Each of the two material tanks in a dispensing machine hangs low between two frame tubes, and this piece carries it. A full tank with its stirrer weighs up to 1,000 N.

The datum is the tank's axis at the level of the tubes' top. The tubes are 40 mm square steel, and their facing sides are 340 mm apart, 170 mm each side of the axis. The tank stands on four feet with M8 threads from below, at ±100 mm toward the tubes and ±70 mm along them. The feet's undersides are 107 mm below the datum. An outlet socket of 36 mm diameter points down on the axis and passes the level of the feet.

The tank is lowered in from above. Make it for 240 tanks a year.

A hanging U does the job in one piece: a floor under the feet and two legs up to the tubes. It is laser-cut from 3 mm S235, bent twice, welded to the tubes and powder coated with the frame.

The U is 340 mm wide outside, so its legs lie against the tubes. They overlap them by 32 mm and stop 8 mm below their top, which leaves a ledge for the weld. The piece is 200 mm long, 30 mm beyond the feet's centres at each end.

The weakest section is across the 70 mm outlet hole, where 130 mm of sheet remains. Even if the corners gave no restraint, the moment would be 500 N × 70 mm = 35,000 N mm. On 130 × 3² / 6 = 195 mm³ that is 179 MPa, under the steel's 235 MPa. The hole leaves 17 mm round the socket. Four 9 mm holes take the feet's screws.

The model, in CadQuery:

```python
"""Tank cradle. Its origin is on the tank's axis, 82 mm below the top of the frame tubes; x points across the tubes and z up."""

import cadquery as cq

CLEARANCE = {3: 3.4, 4: 4.5, 5: 5.5, 6: 6.6, 8: 9, 10: 11}
LENGTH = 1500
TUBE = 40
FRAME_TOP = 695
DECK_X = 1080
TANKS = {"A": (1290, 880, 1300), "B": (1290, 505, 1035)}  # 40 and 25 litres
TANK_FLOOR, TANK_FLOOR_T, TANK_FOOT, CRADLE_W, CRADLE_T = 613, 5, 20, 200, 3

left, right = DECK_X + TUBE - TANKS["A"][0], LENGTH - TUBE - TANKS["A"][0]
top, low = FRAME_TOP - 8 - TANK_FLOOR, -TANK_FLOOR_T - TANK_FOOT - CRADLE_T

# The inner radius of the bends is the thickness
inside = (
    cq.Workplane("XZ")
    .moveTo(left + CRADLE_T, low + CRADLE_T)
    .lineTo(right - CRADLE_T, low + CRADLE_T)
    .lineTo(right - CRADLE_T, top)
    .lineTo(left + CRADLE_T, top)
    .close()
    .extrude(CRADLE_W / 2, both=True)
    .faces("<Z")
    .edges("|Y")
    .fillet(CRADLE_T)
)

cradle = (
    cq.Workplane("XZ")
    .moveTo(left, low)
    .lineTo(right, low)
    .lineTo(right, top)
    .lineTo(left, top)
    .close()
    .extrude(CRADLE_W / 2, both=True)
    .faces("<Z")
    .edges("|Y")
    .fillet(2 * CRADLE_T)
    .cut(inside)
)

# Clearance holes for the tank's screws, and the opening between them
cradle = (
    cradle.faces("<Z")
    .workplane(origin=(0, 0, 0))
    .rarray(200, 140, 2, 2)
    .hole(CLEARANCE[8])
    .faces("<Z")
    .workplane(origin=(0, 0, 0))
    .hole(70)
)

result = cradle
```
